A drone lands on the undersides of its four motors, often on gravel. Design the part that takes this and shields the motor's foot. Datum: the motor's axis and the ground, with the arm leaving along +x.

The arm's end is a pad, 56 mm across and 10 thick, its underside at height 5, with a 24 mm hole in the middle. The arm itself is 30 wide. Four M4 button screws on a 30 mm square come up from below and hold the motor; they must stay tight for years. The pad also has two free M3 threads at (0, ±21). The motor's foot, 72 across, reaches from height 15 to 21, and its spinning bell, 78 across, starts at 31. Cooling air enters under the bell. On the arm, another part begins 45 from the axis.

Without its slung cargo the craft weighs 7.1 kg, so 17 N rests on each guard, and a hard landing brings several times that. 1,600 a year.

It's a cup that gets knocked about, so I mould it in PA6-GF30, with a 2.2 mm floor and walls and 1° of draft.

Nylon creeps under a screw head. The motor's screws therefore pass through 8.4 mm holes and bear on the pad itself. The guard hangs on its own two M3 screws, with their heads sunk in 2.2 mm pockets off the ground. Six bosses rise to height 5 and carry landing loads straight into the pad.

The wall ends at height 21: level with the top of the motor's foot, and 10 mm below the bell, so air still gets in. At most it reaches 44 mm from the axis. Four ribs centre the guard on the pad with about 0.3 mm of play.

The arm leaves through a notch 30.4 mm wide at its base. Its sides lean 4°, so the mould's halves close on sloping faces and don't scrape. Three 8 mm holes drain the floor.

The part in CadQuery (millimetres):

```python
"""Motor guard. It hangs on two screws of its own. The motor's screws pass through it and bear on the arm's pad."""

import math

import cadquery as cq

CLEAR = {2: 2.4, 2.5: 2.9, 3: 3.4, 4: 4.5}  # ISO 273 clearance holes
MOULD_FIT = 0.2
PLATE_T = 4
BOTTOM_Z = 1
ARM_Z = BOTTOM_Z + PLATE_T
ARM_W = 30
PAD_D = 56
PAD_HOLE_D = 24
MOTOR_SQUARE = 30  # motor foot: four M4 on a 30 mm square
DRAFT = 1
SHUT_OFF = 4  # the lean of faces where a mould's halves shut on each other
GUARD_H, GUARD_WALL, GUARD_FLOOR, GUARD_EDGE = 21, 2.2, 2.2, 1.5
LOBE_R, WAIST_R, LOBE_W, LOBE_BLEND = 44, 40.5, 48, 2
GUARD_BOSS_D, GUARD_RIB, GUARD_RIB_H, DRAIN_D, DRAIN_R = 12.5, 1.6, 12, 8, 33.5
GUARD_SCREWS, GUARD_SCREW_BOSS_D = [(0, 21), (0, -21)], 11
HEAD_HOLE = {3: 6.4, 4: 8.4}  # for button heads


def square(width):
    return [(x * width / 2, y * width / 2) for x in (-1, 1) for y in (-1, 1)]


def holes(points, diameter, depth):
    return cq.Workplane("XY").pushPoints(points).circle(diameter / 2).extrude(depth)


def lobes(inset):
    return (
        cq.Sketch()
        .rect(2 * LOBE_R + 2, LOBE_W - 2 * inset)
        .rect(LOBE_W - 2 * inset, 2 * LOBE_R + 2)
        .circle(LOBE_R - inset, mode="i")
        .circle(WAIST_R - inset)
        .clean()
        .vertices()
        .filter(lambda v: min(abs(v.X), abs(v.Y)) > 1)
        .fillet(LOBE_BLEND)
    )


def guard_skin():
    """The guard as the cavity forms it, with the pockets for its own screws' heads."""
    return (
        cq.Workplane("YX", origin=(0, 0, GUARD_H))
        .placeSketch(lobes(0))
        .extrude(GUARD_H, taper=DRAFT)
        .faces("<Z")
        .edges()
        .chamfer(GUARD_EDGE / 2)
        .cut(holes(GUARD_SCREWS, HEAD_HOLE[3], GUARD_FLOOR))
    )


def guard_notch():
    """The arm's way through the wall. Its sides lean for the mould's shut-off"""
    low = ARM_W / 2 + MOULD_FIT
    high = low + (GUARD_H - ARM_Z) * math.tan(math.radians(SHUT_OFF))
    return (
        cq.Workplane("YZ", origin=(LOBE_R * 3 / 4, 0, 0))
        .polyline([(-low, ARM_Z), (low, ARM_Z), (high, GUARD_H), (-high, GUARD_H)])
        .close()
        .extrude(LOBE_R / 2)
    )


hollow = (
    cq.Workplane("YX", origin=(0, 0, GUARD_H))
    .placeSketch(lobes(GUARD_WALL))
    .extrude(GUARD_H - GUARD_FLOOR, taper=DRAFT)
    .faces("<Z")
    .edges()
    .fillet(GUARD_WALL / 3)
)

# ribs that centre the guard on the arm's pad
rib_length = WAIST_R - PAD_D / 2 - GUARD_WALL / 2
ribs = (
    cq.Workplane("XY", origin=(0, 0, GUARD_FLOOR))
    .polarArray(PAD_D / 2 + MOULD_FIT + rib_length / 2, 45, 360, 4)
    .rect(rib_length, GUARD_RIB)
    .extrude(GUARD_RIB_H - GUARD_FLOOR, taper=DRAFT)
)

bosses = (
    cq.Workplane("XY", origin=(0, 0, GUARD_FLOOR))
    .pushPoints(square(MOTOR_SQUARE))
    .circle(GUARD_BOSS_D / 2)
    .pushPoints(GUARD_SCREWS)
    .circle(GUARD_SCREW_BOSS_D / 2)
    .extrude(ARM_Z - GUARD_FLOOR, taper=DRAFT)
)

guard = (
    guard_skin()
    .cut(hollow)
    .cut(guard_notch())
    .union(ribs)
    .union(bosses)
    .cut(holes(square(MOTOR_SQUARE), HEAD_HOLE[4], ARM_Z))
    .cut(holes(GUARD_SCREWS, CLEAR[3], ARM_Z))
    .cut(holes([(0, 0)], PAD_HOLE_D, ARM_Z))
    .cut(holes([(0, DRAIN_R), (-DRAIN_R, 0), (0, -DRAIN_R)], DRAIN_D, GUARD_FLOOR))
)

result = guard
```
